Please design the plate that closes the rear of a robot's base and carries all its supply connections. We build 300 a year.

Datum: centre of the base's window, x along its length. The window is 260 × 106 mm, in a flat face 297 × 142. M5 threads in the face lie at (±138, ±61) and (±33, ±61). Two M4 screws for a cable anchor pass through the plate at (-138, 6) and (-138, 18).

The plate carries:
- power connector: cut-out 35 × 82, M4 on 32 × 103, flange 43 × 113
- signal connector: cut-out 35 × 60, M4 on 32 × 83, flange 43 × 93
- two air unions, M14 × 1, and a vent, M16 × 1
- an M6 earth screw
- a battery lid, 76 × 122, over a 60 × 96 opening, M4 on 48 × 109

Connectors are plugged by hand. A gasket lies under the plate, and coolant splashes it.

Connectors and fittings mount from outside, so the plate itself has to hold the threads. I use 4.76 mm S235: an M4 gets nearly seven turns and an M14 × 1 nearly five, and only the earth lug needs a nut behind. Laser cutting makes the outline, windows and screw holes in one pass; the threads are drilled and tapped in a jig. Yellow zinc protects the steel.

The outline is 294 × 138 mm with 5 mm corners. That leaves a land of 16 to 17 mm round the base's window, with the eight 5.5 mm screw holes near its middle.

The power connector sits at x = -66 and the signal connector at 0, which leaves 23 mm between their flanges. The battery opening is centred at x = 95. The air unions stand between it and the signal connector, at (44, 0) and (44, 28). Vent and earth take the free strip at x = -112, at y = 37 and -30. Two 4.5 mm holes pass the cable anchor's screws into the base, so a pull on the cable goes to the casting.

CAD program (build123d, mm):

```python
"""Connector plate."""

import math
from typing import NamedTuple
from build123d import *

FLOOR = Pos(0, 0, 0)
STRAP = 3.42
PLATE = 4.76
GASKET_FITTED = 0.85
PITCH = {3: 0.5, 4: 0.7, 5: 0.8, 6: 1, 8: 1.25, 10: 1.5, 12: 1.75}
TAP_DRILL = {3: 2.5, 4: 3.3, 5: 4.2, 6: 5, 8: 6.8, 10: 8.5, 12: 10.2}
CLEARANCE = {3: 3.4, 4: 4.5, 5: 5.5, 6: 6.6, 8: 9, 10: 11, 12: 13.5}
COUNTERBORE = {3: 6.5, 4: 8, 5: 10, 6: 11, 8: 15, 10: 18}
WAYS = {"up": ((1, 0, 0), (0, 0, 1)), "down": ((1, 0, 0), (0, 0, -1)), "near": ((1, 0, 0), (0, -1, 0)),
        "far": ((1, 0, 0), (0, 1, 0)), "front": ((0, 1, 0), (1, 0, 0)), "rear": ((0, 1, 0), (-1, 0, 0))}


def facing(way, x=0, y=0, z=0):
    return Plane((x, y, z), *WAYS[way])


def shifted(at, u=0, v=0, w=0):
    return Plane(at.from_local_coords((u, v, w)), at.x_dir, at.z_dir)


def flipped(at):
    return Plane(at.origin, at.x_dir, -at.z_dir)


def corners(u, v):
    return [(u, v), (-u, v), (-u, -v), (u, -v)]


def bevelled(profile):
    """(r, z) or (r, z, chamfer) corners to a plain outline."""
    out = []
    for k, (r, z, *edge) in enumerate(profile):
        for other in (profile[k - 1], profile[(k + 1) % len(profile)]) if edge else ():
            f = edge[0] / math.dist(other[:2], (r, z))
            out.append((r + (other[0] - r) * f, z + (other[1] - z) * f))
        out += [] if edge else [(r, z)]
    return out


def turned(profile, at=Plane.XY):
    face = Face(Wire.make_polygon([(r, 0, z) for r, z in bevelled(profile)]))
    return at.location * Solid.revolve(face, 360, Axis.Z)


def outline(points):
    """A face through (u, v) or (u, v, radius) corners."""
    with BuildSketch() as sketch:
        area = sum(a[0] * b[1] - a[1] * b[0] for a, b in zip(points, [*points[1:], points[0]]))
        Polygon(*[p[:2] for p in (points if area > 0 else points[::-1])], align=None)
        for u, v, *radius in points:
            if radius and radius[0]:
                fillet(sketch.vertices().sort_by_distance((u, v, 0))[0], radius[0])
    return sketch.face()


def oblong(u0, u1, v0, v1, r=0):
    return outline([(u0, v0, r), (u1, v0, r), (u1, v1, r), (u0, v1, r)])


class Holes(NamedTuple):
    """Drilled, tapped, reamed or flat-bottomed holes; high: what stands above the plane is drilled too; fine: a fine pitch; way: the drill goes on to this depth."""
    name: str
    at: Plane
    points: list
    d: float
    depth: float
    kind: str = "drill"
    blind: bool = False
    high: float = 0
    fine: float = 0
    way: float = 0

    @property
    def pitch(self):
        return self.fine or PITCH[self.d]

    @property
    def drilled(self):
        """The drill's diameter, and its depth at full diameter."""
        if self.kind == "tap":
            return self.d - self.fine if self.fine else TAP_DRILL[self.d], self.way or self.depth + (2.5 * self.pitch if self.blind else 0)
        return (round(self.d - 0.2, 1), self.depth + 0.6 * self.blind) if self.kind == "ream" else (self.d, self.depth)

    def solids(self):
        (d, deep), top = self.drilled, self.high + 0.2
        profile = [(0, top), (self.d / 2, top), (self.d / 2, -self.depth)]
        if self.blind and self.kind != "flat":
            profile += [(d / 2, -self.depth), (d / 2, -deep)] * (deep > self.depth) + [(0, -deep - 0.3 * d)]
        else:
            profile.append((0, -self.depth))
        return [turned(profile, shifted(self.at, *p)) for p in self.points]


class Screws(NamedTuple):
    """ISO 4762 screws whose heads bear on the plane and draw grip mm of work down."""
    name: str
    link: Location
    at: Plane
    points: list
    m: int
    length: float
    grip: float

    def taps(self, through=0):
        depth = through or math.ceil(self.length - self.grip + 2 * PITCH[self.m])
        return Holes(self.name, self.at.offset(-self.grip), self.points, self.m, depth, "tap", not through)

    def holes(self, at=None, high=0):
        return Holes(self.name, at or self.at, self.points, CLEARANCE[self.m], self.grip + 0.5, high=high)

    def holes_from_joint(self, at=None):
        """The same holes, drilled from the joint face."""
        return Holes(self.name, flipped((at or self.at).offset(-self.grip)), [(u, -v) for u, v in self.points], CLEARANCE[self.m], self.grip + 0.5)

    def counterbores(self, deep, at=None, d=0):
        return Holes(self.name + " head", (at or self.at).offset(deep), self.points, d or COUNTERBORE[self.m], deep, "flat", True)

    def places(self):
        return [self.link * shifted(self.at, *p).location for p in self.points]


def machine(cuts):
    """Takes the features off the part that is being built."""
    for cut in cuts:
        add(cut.solids(), mode=Mode.SUBTRACT)


BASE_PARTING = 16
BOX_REAR = -276
BOX_TOP = 158
PANEL = facing("rear", BOX_REAR, 0, (BASE_PARTING + BOX_TOP) / 2)
PANEL_SIZE = (147, 69)
PANEL_GRIP = PLATE + GASKET_FITTED
PANEL_SCREWS = Screws("Connector plate screw", FLOOR, PANEL.offset(PANEL_GRIP), corners(138, 61) + corners(33, 61), 5, 14, PANEL_GRIP)
TAB_AT, TAB_BOLTS = (-122, 12), [(16, -6), (16, 6)]  # the tab's upright on the plate; its screws along its foot
TAB_SCREWS = Screws("Cable tab screw", FLOOR, PANEL.offset(PANEL_GRIP + STRAP), [(TAB_AT[0] - u, TAB_AT[1] + v) for u, v in TAB_BOLTS], 4, 16, PANEL_GRIP + STRAP)
PANEL_TOP = PANEL.offset(PANEL_GRIP)


class Socket(NamedTuple):
    """A bulkhead housing of the B series: its place on the plate, the length of its cut-out, and the pitch of its screws along it."""
    at: tuple
    opening: float
    pitch: float

    @property
    def bolts(self):
        return corners(16, self.pitch / 2)


POWER_SOCKET, SIGNAL_SOCKET, SOCKET_WIDTH = Socket((-66, 0), 82, 103), Socket((0, 0), 60, 83), 35  # sizes 16B and 10B: neither cable fits the other's socket
SOCKETS = (POWER_SOCKET, SIGNAL_SOCKET)
AIR_INLETS = [(44, 0), (44, 28)]
VENT = [(-112, 37)]
EARTH = [(-112, -30)]
BOARD_AT = (95, 0)
LID_WINDOW = (-30, 30, -48, 48, 2)
LID_TOP = shifted(PANEL_TOP, *BOARD_AT, PANEL_GRIP)
LID_SCREWS = Screws("Battery lid screw", FLOOR, LID_TOP, corners(24, 54.5), 4, 10, PANEL_GRIP)
SOCKET_SEAT = PANEL_TOP.offset(GASKET_FITTED)
SOCKET_SCREWS = Screws("Socket screw", FLOOR, SOCKET_SEAT.offset(4), [(socket.at[0] + u, socket.at[1] + v) for socket in SOCKETS for u, v in socket.bolts], 4, 10, 4 + GASKET_FITTED)


def tapped(points, m):
    return Holes(f"M{m}", facing("up", z=PLATE), points, m, PLATE + 0.5, "tap")


class Port(NamedTuple):
    """A fine thread, pitch 1, for a fitting."""
    points: list
    d: float


PANEL_HOLES = [tapped(SOCKET_SCREWS.points, 4), tapped(EARTH, 6), Holes("Cable tab screw", facing("up", z=PLATE), TAB_SCREWS.points, CLEARANCE[4], PLATE + 0.5),
               tapped([(BOARD_AT[0] + u, BOARD_AT[1] + v) for u, v in LID_SCREWS.points], LID_SCREWS.m)]
PANEL_PORTS = [Port(AIR_INLETS, 14), Port(VENT, 16)]


def panel_blank():
    with BuildSketch() as blank:
        RectangleRounded(2 * PANEL_SIZE[0], 2 * PANEL_SIZE[1], 5)
        with Locations(*PANEL_SCREWS.points):
            Circle(CLEARANCE[5] / 2, mode=Mode.SUBTRACT)
        for socket in SOCKETS:
            with Locations(socket.at):
                RectangleRounded(SOCKET_WIDTH, socket.opening, 2, mode=Mode.SUBTRACT)
        with Locations(BOARD_AT):
            add(oblong(*LID_WINDOW), mode=Mode.SUBTRACT)
    return blank.face()


blank = panel_blank()
thick = PLATE
cuts = PANEL_HOLES
ports = PANEL_PORTS

with BuildPart() as plate:
    extrude(blank, thick, dir=(0, 0, 1))
    machine(cuts)
    for port in ports:
        with Locations(*port.points):
            Hole(port.d / 2)

result = plate.part
```
